- Purpose: holds a silicone sealing pad under the moving jaw of a pouch cell sealer and heats it, at up to 200 °C.
- Datum: middle of the top face; x lengthwise, y towards the cell.
- Top: a flat heated brass block, 350 × 35 mm, with M5 threads 8 mm deep at x = 0 and ±140, y = ±9. It may be hot when a cold plate is fitted.
- Screws, driven from below: M5 × 12, heads 8.5 mm across and 5 mm high, on 9 × 1 mm washers; 7.5 mm of thread needed.
- Underside: the pad's flat back, 350 × 20 mm, from y = −2.5 to 17.5, glued on. It has openings of 9.5 × 11.5 mm at x = 0 and ±140, y = 9.
- 750 N pushes up at y = 16.
- Sideways adjustment: 0.25 mm each way.
- Depth available below the block: 28 mm.
- Quantity: 200 a year.

I mill this from brass C360 bar, because heat must cross the whole section to reach the pad. The section is stepped: a 9.5 mm base, and a lip 20 mm wide that goes down to 22.5 mm and backs the whole width of the pad.

The base thickness comes from the screws. A 3.5 mm floor, a 1 mm washer and a 5 mm head add up to 9.5 mm, so the front heads end flush. The rear row lies above the lip. Its recesses run down through the lip and open at the pad's own openings, so a key reaches the screws with the pad in place.

The slots are 5.5 × 7.5 mm. Lengthwise they absorb the 0.5 mm by which a hot block's outer threads move; across, they give the adjustment.

Only the top face is ground, for heat contact. The lip's face stays as milled, which suits the adhesive.

CAD program (build123d, mm):

```python
"""Upper plate. Origin in the middle of the joint face; the lip points down."""

from build123d import *

LENGTH, DEPTH, CORNER = 350, 35, 2.5
UPPER_BASE, UPPER_H, UPPER_LIP = 9.5, 22.5, 20
SCREW_PITCH, ROW_PITCH = 140, 18
RECESS_W, SLOT_TRAVEL = 9.5, 2
SLOT_W, RECESS_FLOOR = 5.5, 3.5
ROW = ROW_PITCH / 2
SCREWS = [(i * SCREW_PITCH, y) for y in (-ROW, ROW) for i in (-1, 0, 1)]
DOWN = (Align.CENTER, Align.CENTER, Align.MAX)


def screw_slots(side):
    """Six recessed slots, running up (1) or down (-1) from a plate's joint face."""
    with BuildPart() as slots:
        for width, floor in ((SLOT_W, 0), (RECESS_W, RECESS_FLOOR)):
            with BuildSketch(Plane.XY.offset(side * floor)), Locations(*SCREWS):
                SlotCenterToCenter(SLOT_TRAVEL, width)
            extrude(amount=side * UPPER_H)
    return slots.part


with BuildPart() as plate:
    Box(LENGTH, DEPTH, UPPER_H, align=DOWN)
    chamfer(plate.edges().filter_by(Axis.Z), CORNER)
    with Locations((0, -UPPER_LIP, -UPPER_BASE)):
        Box(LENGTH, DEPTH, UPPER_H, align=DOWN, mode=Mode.SUBTRACT)
    add(screw_slots(-1), mode=Mode.SUBTRACT)

result = plate.part
```
